An optical encoder shines infrared light through a glass disc on a detector. This part holds the light source over the disc, carries the circuit board and keeps dust off the optics. Heights are from the floor of the recess in the encoder's base.

- The base has a round recess of 54.2 mm, 1 mm deep, and three M2.5 threads on a circle of 48.6 mm. Long screws come through the board.
- The disc is 42 mm across and turns between 3.5 and 4.5 mm.
- The board's underside lies at 11 mm.
- Source: 3 mm body, 3.8 mm flange 1 mm thick, lens reaching 4.15 mm beyond the flange. It stands 17 mm from the axis, midway between two of the threads, its lens at least 0.5 mm above the disc.
- A row of eight detector pins, 1.27 mm apart, rises 23.2 mm from the axis, beyond the source.
- It sits in a warm motor and must keep its shape at 100 °C.
- 10,000 a year.

Ring, posts and shelf have to hold their places to each other, which speaks for one moulding. PBT with 30 % glass stays stiff in the heat and shrinks little.

The ring is 54 mm outside with a 1.5 mm wall and 11 mm high, so it closes the space from base to board. Three posts of 5.2 mm stand in line with the screws and take their clamping force. They clear the disc's rim by 0.7 mm.

A shelf 2 mm thick, with its top at 9.3 mm, carries the source's flange. The lens then ends at 9.3 - 4.15 = 5.15 mm, 0.65 mm above the disc. The hole for the source is 3.1 mm, and a slot beside it lets the detector's pins through.

The mould parts at the shelf's underside, 7.3 mm up. Ring, posts and screw holes have draft away from that plane both ways, so the part needs no slides.

The part in build123d (millimetres):

```python
"""Emitter holder. A dust ring round the disc, with three posts for the board and a shelf that holds the emitter over the tracks. It parts at the shelf's underside."""

import math
from build123d import *

HOLDER_D, HOLDER_WALL, HOLDER_H = 54, 1.5, 11
POST_CIRCLE, POST_D, POST_HOLE = 48.6, 5.2, 2.7
TRACK_R, OPTIC_ANGLE = 17, 330
SHELF_W, SHELF_FROM, SHELF_T, SHELF_TOP = 16, 13, 2, 9.3
DETECTOR_PINS = 8
DETECTOR_PITCH = 1.27
DETECTOR_PIN_R = 23.2
ON_BASE = (Align.CENTER, Align.CENTER, Align.MIN)


def polar(r, degrees):
    return r * math.cos(math.radians(degrees)), r * math.sin(math.radians(degrees))


def circle_of(d, count, first):
    return [polar(d / 2, first + k * 360 / count) for k in range(count)]


def level(z):
    return Plane.XY.offset(z)


POST_SPOTS = circle_of(POST_CIRCLE, 3, 30)
OPTIC = Rot(0, 0, OPTIC_ANGLE)


def section(points):
    """Half a section to revolve, from (radius, z) corners; a third number rounds that corner."""
    with BuildSketch(Plane.XZ) as half:
        Polygon(*[p[:2] for p in points], align=None)
        for r, z, radius in (p for p in points if len(p) == 3):
            fillet(half.vertices().sort_by_distance((r, z, 0))[0], radius)
    return half.sketch


def from_rear(spots, z):
    return [Location((x, y, z)) for x, y in spots]


rim, under = HOLDER_D / 2, SHELF_TOP - SHELF_T
with BuildPart() as holder:
    revolve(section([(rim - 0.12, 0), (rim, under), (rim - 0.07, HOLDER_H), (rim - HOLDER_WALL + 0.07, HOLDER_H), (rim - HOLDER_WALL, under), (rim - HOLDER_WALL + 0.12, 0)]), Axis.Z)
    with BuildSketch(level(under)):
        with Locations(*POST_SPOTS):
            Circle(POST_D / 2)
    extrude(amount=HOLDER_H - under, taper=1)
    with BuildSketch(level(under)):
        with Locations(*POST_SPOTS):
            Circle(POST_D / 2)
    extrude(amount=-under, taper=1)
    with BuildSketch(level(under)):
        with Locations(OPTIC * Pos(SHELF_FROM, 0)):
            RectangleRounded(rim, SHELF_W, 2, align=(Align.MIN, Align.CENTER))
        Circle(rim - HOLDER_WALL / 2, mode=Mode.INTERSECT)
        with Locations(OPTIC * Pos(TRACK_R, 0)):
            Circle(3.1 / 2, mode=Mode.SUBTRACT)
        with Locations(OPTIC * Pos(DETECTOR_PIN_R, 0)):  # the detector's pins pass here
            SlotOverall(DETECTOR_PINS * DETECTOR_PITCH + 1.5, 2.2, rotation=90, mode=Mode.SUBTRACT)
    extrude(amount=SHELF_T)
    with Locations(*POST_SPOTS):
        Cone(POST_HOLE / 2 + 0.12, POST_HOLE / 2, under, align=ON_BASE, mode=Mode.SUBTRACT)
    with Locations(*from_rear(POST_SPOTS, under)):
        Cone(POST_HOLE / 2, POST_HOLE / 2 + 0.07, HOLDER_H - under, align=ON_BASE, mode=Mode.SUBTRACT)

result = holder.part
```
